- Holds one wheel axle of a 100 kg robot in the side of its chassis. Stations count outward from the chassis' outer face, along the axle.
- Chassis: a 62.4 mm hole through 8 mm of steel, with four M6 threads on an 82 mm circle.
- Two 6205 bearings, 25 × 52 × 15, stand at stations −24 to −9 and 26 to 41. Their inner rings are fixed on the axle; the housing must locate the axle both ways.
- A 35 × 52 × 7 shaft seal stands at 48 to 55.
- Turning neighbours: a sprocket from −29 inward and a wheel hub from 58 outward.
- Worst load, at the tyre's foot, 150 mm below the axle and at station 53: 490 N upward with 343 N sideways.
- At peak torque a drive chain also pulls 3.1 kN square to the axle, at station −33.
- Rain, grit and road dirt outside.
- 240 a year.

Bearings and seal share an outside diameter of 52 mm, so one straight bore of 52.02 mm serves all three and is turned in one chucking, which keeps them in line. The load on the outer rings stands still, so they may slide in by hand.

A 46 mm lip at the inner end stops one bearing. A circlip in a standard 55 × 2.15 mm groove stops the other, so the axle is held both ways.

The barrel is 62 mm outside and runs from −28 to 56, 1 mm short of the sprocket and 2 mm short of the hub. The tyre puts about 1.7 kN on the outer bearing, the chain about 4.1 kN on the inner one. The chain's share bends the barrel more at the flange: 4.1 kN × 16.5 mm = 68 N m, or about 6 MPa, so 6061 is ample and light.

The 100 × 8 mm flange lies on the chassis' outer face and takes the four screws.

The part in CadQuery (millimetres):

```python
"""Bearing housing."""

import cadquery as cq

CLEAR = {2: 2.4, 3: 3.4, 4: 4.5, 5: 5.5, 6: 6.6, 8: 9}
LEAD_IN = 0.5
BEARINGS = {"6205": (25, 52, 15), "6005": (25, 47, 12), "7007": (35, 62, 14), "608": (8, 22, 7), "6001": (12, 28, 8), "6000": (10, 26, 8)}
SLIP_FIT = 0.02  # the bore is this much over the bearings' outside diameter, so that they slide in by hand
HOUSING_D, HOUSING_Z, HOUSING_FLANGE, HOUSING_PCD, HOUSING_LIP = 62, (-28, 56), (100, 8), 82, 46
INNER_BEARING_Z = -24
OUTER_BEARING_Z = 26
BORE_GROOVE = (55, 2.15)

WHEEL_BEARING = BEARINGS["6205"]
CLIP_Z = OUTER_BEARING_Z + WHEEL_BEARING[2]
HOUSING_BORE = WHEEL_BEARING[1] + SLIP_FIT  # H7: the outer rings stand still under their load, and slide in
HOUSING_PROFILE = [
    (HOUSING_LIP / 2, HOUSING_Z[0]),
    (HOUSING_D / 2 - 1, HOUSING_Z[0]),
    (HOUSING_D / 2, HOUSING_Z[0] + 1),
    (HOUSING_D / 2, 0),
    (HOUSING_FLANGE[0] / 2 - LEAD_IN, 0),
    (HOUSING_FLANGE[0] / 2, LEAD_IN),
    (HOUSING_FLANGE[0] / 2, HOUSING_FLANGE[1] - LEAD_IN),
    (HOUSING_FLANGE[0] / 2 - LEAD_IN, HOUSING_FLANGE[1]),
    (HOUSING_D / 2, HOUSING_FLANGE[1]),
    (HOUSING_D / 2, HOUSING_Z[1] - LEAD_IN),
    (HOUSING_D / 2 - LEAD_IN, HOUSING_Z[1]),
    (HOUSING_BORE / 2 + 0.8, HOUSING_Z[1]),
    (HOUSING_BORE / 2, HOUSING_Z[1] - 0.8),
    (HOUSING_BORE / 2, INNER_BEARING_Z),
    (HOUSING_LIP / 2, INNER_BEARING_Z),
]


def make_bearing_housing():
    housing = cq.Workplane("XZ").polyline(HOUSING_PROFILE).close().revolve(360, (0, 0), (0, 1))
    groove = cq.Workplane("XY", origin=(0, 0, CLIP_Z)).circle(BORE_GROOVE[0] / 2).extrude(BORE_GROOVE[1])
    bolt_holes = (
        cq.Workplane("XY")
        .polarArray(HOUSING_PCD / 2, 45, 360, 4)
        .circle(CLEAR[6] / 2)
        .extrude(HOUSING_FLANGE[1])
    )
    return housing.cut(groove).cut(bolt_holes)


result = make_bearing_housing()
```
